Three identical push buttons sit side by side, 21.5 mm apart, in the control panel of a robot vacuum cleaner. Each passes a finger's push on to a small switch and must not fall out or rattle the switch shut.

Take the panel's underside as z 0, up positive, on the button's axis. The panel with its overlay is 2 mm thick, and the hole is 14.5 mm across. The switch stands on a board below: its plunger, 3.5 mm across, has its top at z −1.5, moves 0.25 mm and needs 1.6 N. The switch's body, 6 x 6 mm, ends at z −3. The button goes in from below before the board is fitted. Fingers may be damp or dusty. Yearly need: 180,000.

A small ABS moulding does this without a spring, since the switch returns it. The cap is 14 mm across at the flange, which leaves 0.25 mm all round in the hole, and stands 0.5 mm above the panel so that a finger finds it.

A flange 16.4 mm across keeps the button in from below. It sits 0.35 mm under the panel, so it can't press the switch when parts vary a little. A 2.4 mm stem in the middle rests on the plunger at z −1.5.

The cap is hollow with a 1.2 mm skin, which keeps sink marks small. A solid stem would be twice as thick as the skin and would leave a mark in the middle of the face, so it has a 1 mm bore from below, 2.8 mm deep, which leaves it a 0.7 mm wall where it meets the skin. The shape is round throughout and needs no alignment at assembly. The gate sits on the flange, out of sight. Without draft the walls and the stem would drag in the mould; they have 1°, which takes at most 0.05 mm off a side. The cap narrows to 13.9 mm at its face, and the stem's wall to 0.6 mm at its tip.

The part in build123d (millimetres):

```python
"""Button. z = 0 is the panel's underside. The stem rests on the switch's plunger, and the flange keeps the button in."""

from build123d import *

PLATE = 2  # the panel with its overlay
TOP = 90
BUTTON_D = 14
BUTTON_RISE = 0.5
KEY_H = 5
KEY_PLAY = 0.35
BOARD_T = 1.6
PANEL_BOARD_Z = 79.9
STEM_BORE = 1  # keeps the stem from leaving a sink mark in the face
DRAFT = 0.0175  # 1 degree: what a side leans for each mm of height


def shape(points, rounds=None):
    """A polygon; rounds gives the radius at some of its corners, by their number."""
    with BuildSketch() as outline:
        with BuildLine():
            Polyline(*points, close=True)
        make_face()
        for k, r in (rounds or {}).items():
            fillet(outline.vertices().sort_by_distance((*points[k], 0))[0], r)
    return outline.sketch


r, top, skin, stem = BUTTON_D / 2, PLATE + BUTTON_RISE, 1.2, TOP - PLATE - PANEL_BOARD_Z - BOARD_T - KEY_H
under, foot = top - skin, -KEY_PLAY - 1  # undersides of the skin and of the flange; the mould parts at the flange's
lean = (under + stem) * DRAFT  # of the stem and its bore
cap = [(0, top), (r - (top + KEY_PLAY) * DRAFT, top), (r, -KEY_PLAY), (r + 1.2 - DRAFT, -KEY_PLAY), (r + 1.2, foot), (r - skin, foot), (r - skin - (under - foot) * DRAFT, under)]
tube = [(1.2, under), (1.2 - lean, -stem), (STEM_BORE / 2 + lean, -stem), (STEM_BORE / 2, under), (0, under)]
with BuildPart() as button:
    with BuildSketch(Plane.XZ):
        add(shape(cap + tube, {1: 0.6}))
    revolve(axis=Axis.Z)

result = button.part
```
